A robot's lift runs in a seat with two upright side plates, 210 mm apart inside, which stand on a foot plate and carry a head plate 913 mm higher. We need the piece that ties them together at the front, flush with their front edges. Datum: middle of the foot plate's upper face, x sideways, z up.

Carriages on the side plates, centred at z 755 and 863, bring a sideways moment of 1,650 N m, which a stronger tie at the rear shares. Three M12 × 1 proximity switches look rearward from (−54, 33), (54, 46) and (−54, 860). They watch a bracket whose edge travels 15 mm behind the side plates' front edges. Two M6 jack screws, which tighten the drive belt, push on the front face at x ±77, z 7. The ball screw behind should stay in sight. Yearly need: 150.

A flat plate between the uprights does the tying and holds the switches as well. I cut it from 6 mm S235 and weld it in; that leaves 9 mm to the moving bracket. Each M12 × 1 switch gets six turns of thread in the plate, so it can be screwed to its distance and locked with a thin nut.

Two windows of 150 × 300 mm with 30 mm corners show the ball screw and take away 4.2 of 9 kg. What remains is a frame: 30 mm strips beside the uprights, a 60 mm rung in the middle, and a band 140 mm deep at the top. That band lies level with the upper carriages, where the uprights are pushed sideways, and also holds the upper switch.

The jack screws press only 7 mm above the weld to the foot plate, so the belt's pull goes almost straight into it.

The model, in CadQuery:

```python
"""Front bracket, drawn lying flat: x is sideways, y is the height, with the foot plate's upper face at y = 147, and z points forward from the rear face."""

import cadquery as cq

DECK_TOP = 135
STROKE = 800
COLUMN = 150
RAIL_SEAT = 2
SHIM_T = 1
RAIL_X = COLUMN / 2 - RAIL_SEAT
CARRIAGE_H = 45
SUPPORT_T = 15
BRACKET_T = 6
SEAT_FOOT_T = 12
SKIM = 1
PLATE_X = RAIL_X + CARRIAGE_H + SHIM_T
SEAT_X = PLATE_X + SKIM - SUPPORT_T
SEAT_TOP = 1060
SEAT_LOW = DECK_TOP + SEAT_FOOT_T
NUT_FLANGE_T = 12
NUT_Z = 170
NUT_BRACKET_T = 25
NUT_BRACKET_Z = NUT_Z + NUT_FLANGE_T - SKIM
SWITCH_POINTS = [(-54, NUT_BRACKET_Z - 1), (54, NUT_BRACKET_Z + 12), (-54, NUT_BRACKET_Z + NUT_BRACKET_T + STROKE + 1)]

SEAT_H = SEAT_TOP - SEAT_LOW

windows = (
    cq.Workplane("XY")
    .pushPoints([(0, z) for z in (410, 770)])
    .rect(150, 300)
    .extrude(BRACKET_T)
    .edges("|Z")
    .fillet(30)
)

result = (
    cq.Workplane("XY")
    .moveTo(0, SEAT_LOW + SEAT_H / 2)
    .rect(2 * SEAT_X, SEAT_H)
    .extrude(BRACKET_T)
    .cut(windows)
)

# M12 x 1 through threads for the switches, cut at the thread's outer diameter
switch_holes = cq.Workplane("XY").pushPoints(SWITCH_POINTS).circle(12 / 2).extrude(BRACKET_T)
result = result.cut(switch_holes)
```
